- Fixed core of an outrunner motor: it joins bearings, stator and arm.
- Datum: motor axis at the arm's top face.
- Arm: a 16 mm centre hole, and four M4 screws from below on a 30 mm circle. Each reaches 5.2 mm above the face.
- Stator: 18 mm bore, 8 mm high, underside at 12.5 mm. Its windings hang down to 9.5 mm, and three leads leave along the arm's face.
- Two ball bearings, 6 × 13 × 5 mm: the lower has its underside at 3.5 mm, the upper its top at 24 mm.
- A 9 mm washer and a screw head turn below the lower bearing and go in from underneath.
- Loads: 52 N upward through the lower bearing, 1.1 N m of torque.
- Cooling is by open air; 8,000 a year.

Bearings, stator and pilot must share one axis, so the part is turned from 6061-T6 bar. The feet are then milled and tapped, and the part is anodised with both bearing seats masked. A 10 µm film would narrow them by about 10 µm, nearly double the press and leave the bearings little or no play.

The bearing seats are 12.988 mm, a light press on the outer rings. Between them the bore drops to 11 mm. That step stops the lower bearing from moving up under the 52 N pull, and it locates the upper one. Below the lower bearing the bore stays open for the washer and screw.

Outside, the tube is 17.94 mm, which leaves a film of glue in the stator's bore. A 22 mm shoulder sets the stator's height.

The flange is 42 mm across and 6 mm thick, enough for 5.2 mm of M4 thread and still 3.5 mm below the windings. Four scallops cut it into separate feet, so air and leads pass between them. A pilot of 15.8 mm, 2 mm long, centres the motor on the arm.

The part in CadQuery (millimetres):

```python
"""Motor base."""

import cadquery as cq

ARM_SHAFT_HOLE = 16  # takes the motor's pilot
MOTOR_PCD = 30  # motor face: four M4 on a 30 mm circle
GLUE_LINE = 0.03
STATOR_BORE = 18
STATOR_Z = 12.5
BEARING_D = 13
BEARING_W = 5
TUBE_TOP, LOWER_BEARING_Z, TUBE_BORE, STATOR_SHOULDER_D = 24, 3.5, 11, 22
FLANGE_D, FLANGE_T, SCALLOP_R, SCALLOP_AT = 42, 6, 9, 22
PILOT_D, PILOT_L = ARM_SHAFT_HOLE - 0.2, 2  # centres the motor on its arm
BEARING_SEAT_D = BEARING_D - 0.012  # N7 for bearing 686; it takes 5 um of the bearing's 8 to 13 um of play (MC4)

tube, shoulder, flange, seat, bore = STATOR_BORE / 2 - GLUE_LINE, STATOR_SHOULDER_D / 2, FLANGE_D / 2, BEARING_SEAT_D / 2, TUBE_BORE / 2
profile = [(seat + 0.4, -PILOT_L), (PILOT_D / 2 - 0.4, -PILOT_L), (PILOT_D / 2, 0.4 - PILOT_L), (PILOT_D / 2, 0),
           (flange - 0.4, 0), (flange, 0.4), (flange, FLANGE_T - 0.4), (flange - 0.4, FLANGE_T), (shoulder, FLANGE_T), (shoulder, STATOR_Z),
           (tube, STATOR_Z), (tube, TUBE_TOP - 0.5), (tube - 0.5, TUBE_TOP), (seat + 0.3, TUBE_TOP), (seat, TUBE_TOP - 0.3), (seat, TUBE_TOP - BEARING_W),
           (bore, TUBE_TOP - BEARING_W), (bore, LOWER_BEARING_Z + BEARING_W), (seat, LOWER_BEARING_Z + BEARING_W), (seat, 0.4 - PILOT_L)]

# the foot of the shoulder, where it meets the flange
shoulder_foot = cq.selectors.BoxSelector(
    (-shoulder - 1, -shoulder - 1, FLANGE_T - 0.1), (shoulder + 1, shoulder + 1, FLANGE_T + 0.1), boundingbox=True
)
base = (
    cq.Workplane("XZ")
    .polyline(profile)
    .close()
    .revolve(360, (0, 0, 0), (0, 1, 0))
    .edges(shoulder_foot)
    .fillet(0.8)
)

# air and leads pass between the four feet
scallops = cq.Workplane("XY").polarArray(SCALLOP_AT, 0, 360, 4).circle(SCALLOP_R).extrude(FLANGE_T + 1, both=True)
motor_holes = cq.Workplane("XY").polarArray(MOTOR_PCD / 2, 45, 360, 4).circle(4 / 2).extrude(FLANGE_T + 1, both=True)

result = base.cut(scallops).cut(motor_holes)
```
